Job: gathers the air behind a blower's fan and leads it into a hose.

- Datum: the blower body's flat rear face, 148 mm across. Distances run rearward from it.
- Fixing there: six 3.5 mm tapping screws on a 135 mm circle.
- The fan's motor, 66 mm in diameter, stands 44 mm out of that face on the axis. Air leaves through openings in its rear end, and needs a free way from there to the hose.
- Hose: its rubber cuff has a 32 mm bore and is 24 mm long. It is pushed on by hand and held by a worm-drive clip.
- A 4 mm liquid tube runs past the motor and through to the hose as well.
- Air pressure: 0.1 bar.
- Outdoors, crop spray, branches.
- 240 a year.

A round, thin, smooth funnel is a job for spinning: one former, and no seam in the air's way. I use 1 mm of 1050 aluminium, which takes the draw from 120 mm down to 32 in three stages. The pressure pushes with only 10 kPa × 0.0113 m² = 113 N, shared by six screws.

The flat rim is 146 mm across, just inside the body's edge, with 4 mm holes for the screws. The wall stays wide beside the motor: at its end, 44 mm back, the radius inside is still 48 mm, so 15 mm is free all round, and the tube passes there. Only then does it close in, to the spigot 86 mm behind the face.

The spigot is 32 mm outside and 25 mm long. The cuff starts 4 mm out, clear of the curve at the root, so 21 mm of it sit on the spigot. Its end is turned inward to a 24 mm opening, so the cuff meets a round edge. The tube runs through the opening itself. Cut square in the 1 mm sheet, that could chafe the tube as the hose moves, so both corners of the cut are rounded to 0.4 mm.

The part in FreeCAD (millimetres):

```python
"""Outlet cone. Its rim lies on z = 0, the hose spigot points to -z."""

import math

import FreeCAD as App
import Part
from FreeCAD import Vector

Z = Vector(0, 0, 1)


def polar(length, angle, start=(0, 0)):
    return (start[0] + length * math.cos(math.radians(angle)), start[1] + length * math.sin(math.radians(angle)))


BLOWER_D = 148
BLOWER_PCD = 135
SHELL_T = 1
SHELL_HOLE = 4
OPENING_EDGE_R = 0.4  # on both corners of the spigot's opening, where the liquid tube runs
CONE_L = 86
HOSE_BORE = 32
CUFF_L = 24
BLOWER_SCREW_ANGLES = range(0, 360, 60)


def pierce(shape, seats, d, depth=7):
    """Holes through the sheets that lie under each seat."""
    return shape.cut([Part.makeCylinder(d / 2, depth + 2, Vector(x, y, -depth)) for x, y in seats])


def turned(profile):
    """Revolves a closed list of (radius, z) about Z."""
    return Part.makeSolid(outline(profile).revolve(Vector(0, 0, 0), Z, 360))


def outline(corners):
    """A face through corners (radius, z) or (radius, z, radius of the corner)."""
    points = [Vector(c[0], 0, c[1]) for c in corners]
    ends, arcs = [], []
    for k, corner in enumerate(corners):
        r, here = corner[2] if len(corner) > 2 else 0, points[k]
        back = (points[k - 1] - here).normalize()
        ahead = (points[(k + 1) % len(points)] - here).normalize()
        half = back.getAngle(ahead) / 2
        start, end = here + back * (r / math.tan(half)), here + ahead * (r / math.tan(half))
        ends.append((start, end))
        if r:
            middle = here + (back + ahead).normalize() * (r / math.sin(half) - r)
            arcs.append(Part.Arc(start, middle, end).toShape())
        else:
            arcs.append(None)
    edges = []
    for k, arc in enumerate(arcs):
        if arc:
            edges.append(arc)
        edges.append(Part.LineSegment(ends[k][1], ends[(k + 1) % len(ends)][0]).toShape())
    return Part.Face(Part.Wire(edges))


BLOWER_HOLES = [polar(BLOWER_PCD / 2, a) for a in BLOWER_SCREW_ANGLES]


def thickened(mandrel):
    """Section of a spun shell: its inside (radius, z, corner radius), and the outside one thickness below it."""
    points, skin = [Vector(p[0], p[1], 0) for p in mandrel], []
    ways = [(b - a).normalize() for a, b in zip(points, points[1:])]
    for k, corner in enumerate(mandrel):
        before, after = ways[max(k - 1, 0)], ways[min(k, len(ways) - 1)]
        outward = (before + after).cross(Z).normalize()
        point = points[k] + outward * (SHELL_T / outward.dot(before.cross(Z)))
        skin.append((point.x, point.y, *[r + (SHELL_T if before.cross(after).z > 0 else -SHELL_T) for r in corner[2:]]))
    return mandrel + skin[::-1]


RIM_R = BLOWER_D / 2 - 1
CONE_MANDREL = [(HOSE_BORE / 2 - 4, -CONE_L - CUFF_L), (HOSE_BORE / 2 - SHELL_T, -CONE_L - CUFF_L, 1.5), (HOSE_BORE / 2 - SHELL_T, -CONE_L, 8),
                (44, -54, 50), (59, -18, 40), (60, 0, 2), (RIM_R, 0)]

inner, *between, outer = thickened(CONE_MANDREL)  # the section begins and ends at the opening
cone = turned([(*inner, OPENING_EDGE_R), *between, (*outer, OPENING_EDGE_R)])
cone = pierce(cone, BLOWER_HOLES, SHELL_HOLE, 2)

result = cone
Part.show(result)
```
